- Carries and drives one leg of a walking toy; one piece must serve left and right, turned over.
- Datum: the gearbox flank, measured outward.
- Axle: a fixed split pin, 3.8 mm shank, with a 0.4 mm collar on the flank. Its barbs, 4.4 mm across, catch at 3.4 mm and end at 4.5 mm.
- Driver: 12 teeth, module 0.8, shift +0.2, centres 16 mm, teeth from 1.7 to 4.7 mm. Behind them is a flange of 6.2 mm radius, from 0.2 to 1.7 mm.
- Ratio from driver to this part: 12 to 28.
- Leg: inner face at 6.5 mm, on a pin with a 0.4 mm collar and a hexagonal end 3.8 mm long, 4.16 mm over corners. Throw 5.5 mm.
- The builder must be able to set the two legs half a turn apart against a line on each flank, 12.5 to 14.5 mm from the axle. Seen from outside, the line stands 142° clockwise from the throw on the left and 38° on the right.
- 13 rpm, up to 54 mN m at stall. Indoors and in the sun.
- 120,000 a year.

At stall the teeth carry 54/11.2 = 4.8 N. Over 2.7 mm of shared width at module 0.8 that is about 6 MPa, so moulded ABS is enough.

The driver's flange reaches under this gear. The 28 teeth therefore start 2.0 mm from the flank, 0.3 mm clear of it, and only a slim hub goes further in. A 0.9 mm flange backs the lower half of the teeth on the outside, 0.4 mm beyond the driver's.

The axle bore ends in a 5 mm counterbore where the barbs catch. They stay sunk below the outer face, so the leg passes over them. The leg's pin presses into a 4 mm hole at 5.5 mm, marked by a small notch, with about 1 mm of wall to the counterbore. Two more such holes stand at right angles to it.

The rim has one timing notch for the left side and a pair for the right. The back is cored out 2.4 mm deep, which leaves a 1.6 mm web.

The part in build123d (millimetres):

```python
"""Crank gear. z points outward, and z = 0 lies 1.7 mm from the flank, where the driver's teeth begin.

W_ sizes are distances from the toy's middle plane, which lies 14 mm inside the flank.
"""

import math
from itertools import combinations
from build123d import *

PITCH, HOLE, R, T = 7, 4, 3.5, 4  # hole pitch, hole, half width and thickness of a bar
GAP = 0.5
LEAD_IN = 0.25
RIM, POCKET = 1.2, 2.4  # wall and depth where a bar is cored out from its inner face
BOSS_TIE = 3.5  # width of the web that joins two neighbouring bosses there
END_PLAY = 0.1
BARB_SEAT = 5
BARB_LENGTH = 1.1
W_FLANK = 14
W_LINK = W_FLANK + GAP  # inner end of this gear's hub
W_TEETH = 15.7
W_DISC = 19.1
W_SHIN = 20.5
CASE_X, CASE_TILT = -4.2, -3
OUTER_MODULE, Z_IDLER, Z_DISC, Z_CRANK = 0.8, 12, 24, 28
IDLER_CENTRES, CRANK_CENTRES = (OUTER_MODULE * (Z_IDLER + teeth) / 2 for teeth in (Z_DISC, Z_CRANK))
IDLER_ANGLES, CRANK_ANGLE = (186.5, -46.5), -9  # front and rear
CRANK_FLANGE = 21.8
LEG_THROW, LEG_PHASE = 5.5, -116
CRANK_INDEX = 105
NOTCH = 0.7
ANKLE = (-19.5, -37)  # between the two pins of the foot
FOOT_PLATE = 2 * PITCH


def polar(length, angle, start=(0, 0)):
    return start[0] + length * math.cos(math.radians(angle)), start[1] + length * math.sin(math.radians(angle))


def heading(a, b):
    return math.degrees(math.atan2(b[1] - a[1], b[0] - a[0]))


class Frame:
    """An origin and an angle in the side view. Called with a point of its own, it gives that point outside."""

    def __init__(self, at, angle=0):
        self.at, self.angle = at, angle

    def __call__(self, point):
        return polar(math.hypot(*point), self.angle + heading((0, 0), point), self.at)

    def inside(self, point):
        return polar(math.dist(self.at, point), heading(self.at, point) - self.angle)

    def on(self, point, angle=0):
        return Frame(self(point), self.angle + angle)


LEFT, RIGHT = SIDES = 1, -1
IDLERS = [polar(IDLER_CENTRES, angle) for angle in IDLER_ANGLES]
AXLE = polar(CRANK_CENTRES, CRANK_ANGLE, IDLERS[1])
CASE = Frame((CASE_X, R + FOOT_PLATE - ANKLE[1] - polar(LEG_THROW, LEG_PHASE, Frame((0, 0), CASE_TILT)(AXLE))[1]), CASE_TILT)
CRANK = {side: Frame(CASE(AXLE), LEG_PHASE + 90 - 90 * side) for side in SIDES}


def outline(corners):
    """A face inside corners (x, y) and rounds (x, y, radius), anticlockwise; a negative radius is hollow."""
    rounds = [(c[:2], c[2] if len(c) > 2 else 0) for c in corners]
    pairs = list(zip(rounds, rounds[1:] + rounds[:1]))
    normals = [heading(a, b) - math.degrees(math.acos((ra - rb) / math.dist(a, b))) for (a, ra), (b, rb) in pairs]
    edges = []
    for k, ((a, ra), (b, rb)) in enumerate(pairs):
        before, after = normals[k - 1], normals[k]
        if ra:
            turn = (after - before) % 360 if ra > 0 else -((before - after) % 360)
            edges.append(Edge.make_three_point_arc(*(polar(ra, before + turn * f, a) for f in (0, 0.5, 1))))
        edges.append(Edge.make_line(polar(ra, after, a), polar(rb, after, b)))
    return Face(Wire(edges))


def round_zone(r):
    return [(-0.1, 0, r), (0.1, 0, r)]


def pockets(corners, bosses, full=(), z=-T / 2, depth=POCKET):
    """What is cored out of a plate: all but its rim, a boss round each of these points, and the zones that stay full."""
    with BuildSketch() as plan:
        offset(outline(corners), -RIM)
        with Locations(*bosses):
            Circle(HOLE / 2 + LEAD_IN + RIM, mode=Mode.SUBTRACT)
        for a, b in combinations(bosses, 2):  # bosses one pitch apart are joined, so that no foil of mould steel stands between them
            if math.isclose(math.dist(a, b), PITCH, abs_tol=0.1):
                with Locations(Location(polar(PITCH / 2, heading(a, b), a), heading(a, b))):
                    Rectangle(PITCH, BOSS_TIE, mode=Mode.SUBTRACT)
        for zone in full:
            add(outline(zone), mode=Mode.SUBTRACT)
    return [Solid.extrude(face.translate((0, 0, z)), (0, 0, depth)) for face in plan.faces() if face.area > 7]


def turned(profile, at=(0, 0, 0), way=(0, 0, 1), arc=360):
    """A solid of revolution from (radius, height) points, standing at a point and pointing one way."""
    points = [(0, profile[0][1]), *profile, (0, profile[-1][1])]
    solid = Solid.revolve(Face(Wire.make_polygon([(r, 0, h) for r, h in points])), arc, Axis.Z)
    return Plane((*at, 0)[:3], z_dir=way).location * solid


def holes(points, z0=-T / 2, z1=T / 2, d=HOLE):
    """Through holes with a lead-in at both mouths."""
    r = d / 2
    add([turned([(r + LEAD_IN, z0 - 0.01), (r, z0 + LEAD_IN), (r, z1 - LEAD_IN), (r + LEAD_IN, z1 + 0.01)], p) for p in points], mode=Mode.SUBTRACT)


def pivot_hole(at, entry=-T / 2, out=T / 2, land=T - BARB_LENGTH - END_PLAY):
    """The bearing of a split pin, from the face where it enters to the counterbore for its barbs."""
    way, r = math.copysign(1, out - entry), HOLE / 2
    long_taper = 0.012 * land if land > 3 else 0
    flare = 0.012 * (abs(out - entry) - land)
    add(turned([(r + LEAD_IN + long_taper, entry - 0.01 * way), (r + long_taper, entry + LEAD_IN * way), (r, entry + land * way),
                (BARB_SEAT / 2, entry + land * way), (BARB_SEAT / 2 + flare, out + 0.01 * way)], at), mode=Mode.SUBTRACT)


def key_mark(at, z, angle=0):
    """The small notch that marks one hole of a bar for the builder."""
    add(Pos(*at, z - 0.5) * Rot(0, 0, angle) * Solid.make_box(2.6, 1, 1, Plane((0.8, -0.5, 0))), mode=Mode.SUBTRACT)


def timing_mark(centre, angle, start, end, face):
    """A short radial groove in a face"""
    add(Pos(*centre, face - 0.4) * Rot(0, 0, angle) * Solid.make_box(end - start, NOTCH, 1, Plane((start, -NOTCH / 2, 0))), mode=Mode.SUBTRACT)


def gear_face(module, teeth, shift=0.0, z=0):
    """Involute teeth of 20 degrees with backlash for moulding, one of them on the x axis."""
    pitch, pressure = module * teeth / 2, math.radians(20)
    base, tip, root = pitch * math.cos(pressure), pitch + module * (shift + 0.9), pitch + module * (shift - 1.25)
    start = max(base, root + 0.1 * module)

    def half(r):
        angle = math.acos(min(base / r, 1))
        thickness = math.pi / 2 + 2 * shift * math.tan(pressure) - 0.12
        return math.degrees(thickness / teeth + math.tan(pressure) - pressure - math.tan(angle) + angle)

    flank = [(r, half(r)) for r in (start, (start + tip) / 2, tip)]
    foot, edges = flank[0][1], []
    for k in range(teeth):
        a = 360 * k / teeth
        up, down = [polar(r, a - h) for r, h in flank], [polar(r, a + h) for r, h in flank[::-1]]
        edges += [Edge.make_line(polar(root, a - foot), up[0]), Edge.make_three_point_arc(*up), Edge.make_line(up[2], down[0]),
                  Edge.make_three_point_arc(*down), Edge.make_line(down[2], polar(root, a + foot)),
                  Edge.make_line(polar(root, a + foot), polar(root, a + 360 / teeth - foot))]
    return Face(Wire(edges)).translate((0, 0, z))


CRANK_HOLES = [(LEG_THROW, 0), (0, LEG_THROW), (0, -LEG_THROW)]
CRANK_BACK, CRANK_WEB = 0.3, W_DISC - W_TEETH  # its teeth lie between the idler's flange and its own

inner, outer, r = W_LINK - W_TEETH, W_SHIN - GAP - W_TEETH, CRANK_FLANGE / 2
with BuildPart() as gear:
    extrude(gear_face(OUTER_MODULE, Z_CRANK, -0.2, CRANK_BACK), amount=CRANK_WEB - CRANK_BACK)
    add(turned([(3.4, inner), (3.5, CRANK_BACK), (3.5, CRANK_WEB), (r, CRANK_WEB), (r - 0.02, outer - 0.3), (r - 0.3, outer)]))
    pivot_hole((0, 0), inner, outer)
    holes(CRANK_HOLES, CRANK_BACK, outer)
    add(pockets(round_zone(9.6), CRANK_HOLES, [round_zone(3.9)], CRANK_BACK), mode=Mode.SUBTRACT)
    # The marked hole takes the leg. The cranks are half a turn apart with one notch at the left line and two at the right
    key_mark(CRANK_HOLES[0], outer)
    for side, steps in ((LEFT, [0]), (RIGHT, [-5, 5])):
        for step in steps:
            timing_mark((0, 0), side * (CASE_TILT + CRANK_INDEX - CRANK[side].angle) + step, r - 1, r + 0.3, outer)

result = gear.part
```
